A robot track stands on a row of columns, each 100 mm square, and a tie joins neighbouring columns at their lower ends, 750 mm apart face to face. Its underside is level with the columns' ends. At each end one bracket sits below it and one above; each takes four M8 screws, 25 and 75 mm from the column's face and 25 mm either side of the row's centre line. The upper brackets can slide on the columns to suit the tie's height. The track's drive pushes the stand along the row with up to 1,150 N, which bends a tie's end by up to 210 N m. The stands work in a dry hall, and 80 ties are needed a year.

The tie has to fill a 750 mm gap, take screws on two faces and resist 210 N m. I saw it from slotted 6063 profile, 100 x 50 mm. Laid flat, its 100 mm width puts two slots, 50 mm apart, exactly under both rows of screws on the upper and lower faces. The brackets then need no drilled or tapped holes, and small errors along the tie don't matter.

A height of 50 mm is enough. Counting only the upper and lower skins, 4 mm thick and less their slots, I = 2 x 80 x 4 x 23² = 339,000 mm⁴. The stress is 210,000 x 25 / 339,000 = 15 MPa, far below what 6063-T6 bears. The two square saw cuts set the columns' distance, so length and squareness are the only sizes to watch.

CAD program (build123d, mm):

```python
"""Tie. Drawn on end: z runs along it from one column's face, x lies across the row from its centre line, and y is upright from mid-height."""

from collections import namedtuple
from functools import cache
from build123d import *

COUNTERBORE = {3: 6.5, 4: 8, 5: 9.5, 6: 11, 8: 14.5}
Series = namedtuple("Series", "grid slot lip cavity flank depth wall port corner")
HEAVY = Series(grid=50, slot=10, lip=4, cavity=20, flank=9, depth=14, wall=4, port=8.5, corner=3)
GRID = HEAVY.grid
PORT_GRIP = 12  # a screw reaches this far into a slot
COLUMN_PITCH = 850
SPAN = COLUMN_PITCH - 2 * GRID
DOWN = (Align.CENTER, Align.CENTER, Align.MAX)
SIDES = (-1, 1)
Bore = namedtuple("Bore", "at along d depth kind sink")  # kind: "drill", "flat" (counterbore), "tap" or "fit"


def corners(w, h, z=0):
    return [Pos(i * w / 2, j * h / 2, z) for i in SIDES for j in SIDES]


def holes(p, places, d, depth, kind="drill", sink=0):
    """Holes down from each place. They are noted on the builder."""
    with Locations(*places):
        Cylinder(d / 2, depth, align=DOWN, mode=Mode.SUBTRACT)
        if sink:
            Cone(d / 2, sink / 2, (sink - d) / 2, align=DOWN, mode=Mode.SUBTRACT)
    p.bores = getattr(p, "bores", []) + [Bore(place.position, -Plane(place).z_dir, d, depth, kind, sink) for place in places]


def outline(points, plane=Plane.XY):
    """A sketch through corners (u, v) or (u, v, radius)."""
    with BuildSketch() as s:
        flat = [q[:2] for q in points]
        clockwise = sum(a[0] * b[1] - a[1] * b[0] for a, b in zip(flat, flat[1:] + flat[:1])) < 0
        Polygon(*(flat[::-1] if clockwise else flat), align=None)
        for u, v, r in (q for q in points if len(q) == 3):
            fillet(s.vertices().sort_by_distance((u, v, 0))[0], r)
    return plane * s.sketch


def finished(p, **notes):
    part = p.part
    part.bores, part.profile = getattr(p, "bores", []), getattr(p, "profile", None)
    vars(part).update(notes)
    return part


def cells(count, s):
    return [(k - (count - 1) / 2) * s.grid for k in range(count)]


def ports(nx, ny, z=0, s=HEAVY):
    return [Pos(x, y, z) for x in cells(nx, s) for y in cells(ny, s)]


@cache
def slot_section(nx, ny, s=HEAVY):
    """The section of a T-slot profile of nx by ny cells, with a screw port in each cell."""
    w, h = nx * s.grid / 2, ny * s.grid / 2
    flank = [(s.slot / 2, 1), (s.slot / 2, -s.lip), (s.cavity / 2, -s.lip), (s.cavity / 2, -s.flank), (s.slot / 2, -s.depth)]
    slot = outline(flank + [(-u, v) for u, v in flank[::-1]])
    neck = (s.grid - s.cavity) / 2 - s.wall

    def arm(face):
        return [(s.depth, face - s.depth - s.wall / 2), (neck, face - s.flank - s.wall / 2), (neck, face - s.wall)]

    def half_void(at_end):
        sideways = [(v, u) for u, v in arm(s.grid)[::-1]] if at_end else [((s.grid - s.wall) / 2, s.depth)]
        quarter = (sideways + [(s.depth, s.depth)] if ny > 1 else []) + arm(h)
        return [(u, -v) for u, v in quarter[::-1]] + quarter

    voids = [outline([(x + u, v) for u, v in half_void(k == nx - 2)] + [(x - u, -v) for u, v in half_void(k == 0)]) for k, x in enumerate(cells(nx - 1, s))]
    mouths = [Pos(x, j * h) * Rot(0, 0, 90 - 90 * j) for x in cells(nx, s) for j in SIDES] + [Pos(i * w, y) * Rot(0, 0, -90 * i) for y in cells(ny, s) for i in SIDES]
    with BuildSketch() as section:
        RectangleRounded(2 * w, 2 * h, s.corner)
        add([mouth * slot for mouth in mouths] + voids, mode=Mode.SUBTRACT)
        with Locations(*ports(nx, ny, 0, s)):
            Circle(s.port / 2, mode=Mode.SUBTRACT)
        if s is HEAVY:
            with Locations(*corners(2 * w - neck - s.wall, 2 * h - neck - s.wall)):
                Rectangle(neck - s.wall, neck - s.wall, mode=Mode.SUBTRACT)
    return section.sketch


nx = 2
ny = 1
length = SPAN
screw = 0

with BuildPart() as p:
    extrude(slot_section(nx, ny), length)
    if screw:
        holes(p, ports(nx, ny, length), COUNTERBORE[8], length - screw + PORT_GRIP, "flat")

result = finished(p)
```
